Upper deck for a robot's electronics, 300 a year. Origin at robot centre, y forward, mm.

It drops over four 25 mm square posts at (±127, ±78) and rests on M6 threads at (±102, ±78). It also ties the tops of four suspension rods, M5, at (±129, ±45). Polyurethane buffers push up at (±129, 0), up to 180 N each.

M4 for the units:
- driver (±76, 50 and 110), which needs air from below
- computer (−122 and 10, −178 and −108)
- fuse block (178, −138 and −26)
- converter (−178, −125 and −39)
- contactors (±143 and ±201, 2)
- earth (76, 129)

Controller board, on 12 mm M3 spacers: (27 and 137, −180 and −106). Motor cables rise at (±92, −34); 12 mm drain tubes pass at radius 148.5, at 48 and 132°.

Keep clear: a wall along x + y = 236 on both front corners, cables behind y = −203, a 5 mm cable that rises at (−172, −190), and the round shell, 268.5 mm from the centre at both rear corners.

This is a structural plate as much as a shelf, because the buffers push on it and it holds the rods' tops. I use 4 mm S235, laser cut, tapped and zinc plated. Between rods 90 mm apart, 180 N makes 4.1 N·m. A strip only 60 mm wide, less one M4 hole, would see about 27 MPa.

The front corners are cut at 45 degrees to follow the wall, about 5 mm off it. The rear edge stops at −197, ahead of the cables. The rear corners are cut as well, because square ones would reach 286 mm from the centre, into the shell. As cut, they stay 13 mm inside it and 8 mm off the single cable. Openings of 28 mm let the tray down over the posts with 1.5 mm to spare at each face.

The units screw straight into M4 threads in the plate, so no nuts are needed underneath. A 100 × 60 window opens the driver's underside to the air. The motor cables get 22 mm holes for grommets, and the drain tubes 14 mm ones. Pressed-in spacers carry the board.

The model, in CadQuery:

```python
"""Electronics tray."""

import math
import cadquery as cq

SIDES = (1, -1)
CLEAR = {3: 3.4, 4: 4.5, 5: 5.5, 6: 6.6}
STANDOFF_D = {3: 4.2, 5: 7.1}


def polar(r, angle):
    return r * math.cos(math.radians(angle)), r * math.sin(math.radians(angle))


def corners(x, y, at=(0, 0)):
    return [(at[0] + i * x, at[1] + j * y) for j in SIDES for i in SIDES]


SHELL_Z = 78
FLOOR_T = 8
FLOOR_TOP = SHELL_Z + FLOOR_T
POST = 25
POSTS = corners(127, 78)
TRAY_Z = 222
TRAY_T = 4
DRAINS = [polar(148.5, a) for a in (48, 132)]  # the drain tubes pass here
DRAIN_WAY = 14
TRAY_TOP = TRAY_Z + TRAY_T
TRAY_LUGS = corners(POSTS[0][0] - POST, POSTS[0][1])
TRAY_HALF = [(0, -197), (145, -197), (208, -148), (208, 21), (89, 140), (0, 140)]
MOTOR_HOLES, MOTOR_HOLE_D = [(i * 92, -34) for i in SIDES], 22  # the motor's plug passes
ROD_X = 129
ROD_Y = 45
RODS = corners(ROD_X, ROD_Y)
UNITS = {
    "Inverter": ((0, 160, FLOOR_TOP), (160, 88, 55), corners(86, 30)),
    "Motor driver": ((0, 80, TRAY_TOP), (140, 97, 31), corners(76, 30)),
    "Computer": ((-56, -143, TRAY_TOP), (120, 100, 38), corners(66, 35)),
    "Fuse block": ((178, -82, TRAY_TOP), (46, 100, 30), [(0, j * 56) for j in SIDES]),
    "Converter": ((-178, -82, TRAY_TOP), (50, 74, 30), [(0, j * 43) for j in SIDES]),
    "Drive contactor": ((172, 2, TRAY_TOP), (46, 30, 32), [(i * 29, 0) for i in SIDES]),
    "Lamp contactor": ((-172, 2, TRAY_TOP), (46, 30, 32), [(i * 29, 0) for i in SIDES]),
}
FRAME_EARTH = (76, 129)
BOARD_AT = (82, -143)
BOARD_HOLES = corners(55, 37)


def holes(points, d):
    return cq.Workplane("XY").pushPoints(points).circle(d / 2).extrude(TRAY_T)


def windows(points, x, y, r):
    return cq.Workplane("XY").pushPoints(points).rect(x, y).extrude(TRAY_T).edges("|Z").fillet(r)


def shifted(points, at):
    return [(at[0] + x, at[1] + y) for x, y in points]


def unit_screws(*names):
    return [p for name in names for p in shifted(UNITS[name][2], UNITS[name][0])]


TRAY_UNITS = [name for name in UNITS if name != "Inverter"]
TRAY_UNIT_SCREWS = unit_screws(*TRAY_UNITS)
TRAY_TAPS = {4: TRAY_UNIT_SCREWS + [FRAME_EARTH]}

result = (
    cq.Workplane("XY")
    .polyline(TRAY_HALF[1:-1] + [(-x, y) for x, y in TRAY_HALF[-2:0:-1]])
    .close()
    .extrude(TRAY_T)
    .edges("|Z")
    .fillet(8)
    .cut(windows(POSTS, POST + 3, POST + 3, 1.5))
    .cut(windows([(0, UNITS["Motor driver"][0][1])], 100, 60, 10))  # air to the driver's underside
    .cut(holes(TRAY_LUGS, CLEAR[6]))
    .cut(holes(RODS, CLEAR[5]))  # clearance, so that each rod's top is clamped where the suspension sets it
    .cut(holes(MOTOR_HOLES, MOTOR_HOLE_D))
    .cut(holes(DRAINS, DRAIN_WAY))
    .cut(holes(shifted(BOARD_HOLES, BOARD_AT), STANDOFF_D[3]))
    .cut(holes(TRAY_TAPS[4], 4))
)
```
